This part takes a robot joint's torque from the gear to the next link. Heights are from the housing's end face, plus toward the gear.

- Gear ring: face at +6, Ø110 outside, sixteen M5 screws through it on a 100 mm circle. Your part centres on its rim.
- Next link: face at −4.9 with a bore of Ø88. A V-clamp grips both: tip Ø122, flanks 12°, 2 mm of height at the tip on your side. It fills −9.6 to −0.2 from Ø118 to Ø145.
- Clocking pin: Ø4 shank, 6.5 long, at radius 52.5.
- Wire tube: Ø23.98 end on the axis, which must turn with you exactly, since an angle sensor sits on it. Its far end runs in a small bearing at +114 that may be 0.1 mm off centre.

The housing's mouth is Ø146.6. Torque is 330 Nm, and 686 Nm in a hard stop. 6,000 a year.

Centring is the point here, so the part is turned from 6061-T6 bar: a recess of Ø110.02, 1.5 mm deep, over the gear's rim, and a spigot of Ø87.96 for the next link. Sixteen M5 screws at 10 kN each hold 16 × 10 × 0.15 × 50 mm = 1,200 Nm by friction, above the 686. Their heads lie in counterbores, 0.4 mm below the joint face, so the faces can meet.

The wire tube is the awkward neighbour. Held rigidly, it would force its small bearing whenever the two are out of line. So I mill a recess that leaves its hub on a web only 1 mm thick, from radius 15.5 to 40. The web is stiff in twist, which the sensor needs, but lets the tube tilt. The hub is 15.4 mm long for the adhesive, with a 2 mm pin hole as back-up and a hole through the spigot to reach it.

The model, in CadQuery:

```python
"""Large output flange."""

import math
import cadquery as cq

PLAY = 0.04
REGISTER = 0.02
LEAD_IN = 0.5
CLEARANCE = 5.5
COUNTERBORE = 9.5
VEE_TIP = 2
VEE_H = 2.3
VEE_ANGLE = 12
VEE_PILOT = 4.5
PILOT = 1.5
WEB_T, WEB_FILLET, TUBE_HUB_WALL, HUB_PIN_D, HUB_PIN_Z = 1, 1, 3, 2, 2.4  # of the output flange; the pin from the hub's end

seam = 9.8  # from a shoulder to the next housing
lip_d = 145
spigot_d = 88
spigot_bore = 80
vee_r = 61  # of a clamped seam: tip radius
dowel_d, dowel_l, dowel_r = 4, 6.5, 52.5  # of a clamped seam: diameter of its shank, length, from the axis
flange_z = 6
spline_d = 110
screw_count, screw_d, screw_circle = 16, 5, 100
tube_d = 25
web_d = 80

lip_r = lip_d / 2
neck_r = vee_r - VEE_H
lip_top = -seam / 2  # here the two sides of a seam bear on each other
spigot_end = lip_top - VEE_PILOT
head_z = lip_top + screw_d + 0.4  # of the flange's screws
hub_r = tube_d / 2 + TUBE_HUB_WALL


def flange_profile():
    """As turned, before the recess round its hub is milled."""
    seat, pilot, top = tube_d / 2 - 0.5, (spline_d + REGISTER) / 2, flange_z + PILOT
    r = (spigot_d - PLAY) / 2
    flank_z = lip_top + VEE_TIP
    return [
        (seat, spigot_end + 0.3), (seat + 0.3, spigot_end),
        (r - LEAD_IN, spigot_end), (r, spigot_end + LEAD_IN),
        (r, lip_top),
        (vee_r - 0.3, lip_top), (vee_r, lip_top + 0.3),
        (vee_r, flank_z),
        (neck_r, flank_z + VEE_H * math.tan(math.radians(VEE_ANGLE))),
        (neck_r, 0),
        (lip_r - 0.3, 0), (lip_r, 0.3),
        (lip_r, top - 0.3), (lip_r - 0.3, top),
        (pilot + LEAD_IN, top), (pilot, top - LEAD_IN),
        (pilot, flange_z),
        (seat + 0.3, flange_z), (seat, flange_z - 0.3),
    ]


def recess():
    """It leaves the wire tube's hub on a thin web, which is stiff in torsion but lets the tube tilt: the tube's far end follows its bearing
    with 70 N a millimetre at most."""
    return (
        cq.Workplane("XY", origin=(0, 0, spigot_end))
        .circle(web_d / 2)
        .circle(hub_r)
        .extrude(flange_z - WEB_T - spigot_end)
        .faces(">Z")
        .edges()
        .fillet(WEB_FILLET)
    )


def dowel_hole():
    depth = dowel_l + 0.5
    return (
        cq.Workplane("XZ", origin=(dowel_r, 0, lip_top))
        .polyline([(0, 0), (dowel_d / 2, 0), (dowel_d / 2, depth), (0, depth + 0.3 * dowel_d)])
        .close()
        .revolve(360, (0, 0), (0, 1))
    )


def hub_pin_hole(outside, d, depth):
    return (
        cq.Workplane("YZ", origin=(-outside - 0.5, 0, spigot_end + HUB_PIN_Z))
        .circle(d / 2)
        .extrude(depth + 0.5)
    )


def hub_pin_holes():
    """The way for drill and punch through the spigot, and the pin's hole in the hub."""
    way = hub_pin_hole(spigot_d / 2, HUB_PIN_D + 0.5, (spigot_d - spigot_bore) / 2 + 1)
    return way.add(hub_pin_hole(hub_r, HUB_PIN_D, TUBE_HUB_WALL + 1.5)).combine()


flange = (
    cq.Workplane("XZ")
    .polyline(flange_profile())
    .close()
    .revolve(360, (0, 0), (0, 1))
    .cut(recess())
)

flange = (
    flange.copyWorkplane(cq.Workplane("YX", origin=(0, 0, lip_top)))
    .polarArray(screw_circle / 2, 180 / screw_count, 360, screw_count)
    .cboreHole(CLEARANCE, COUNTERBORE, head_z - lip_top)
)

result = flange.cut(dowel_hole()).cut(hub_pin_holes())
```
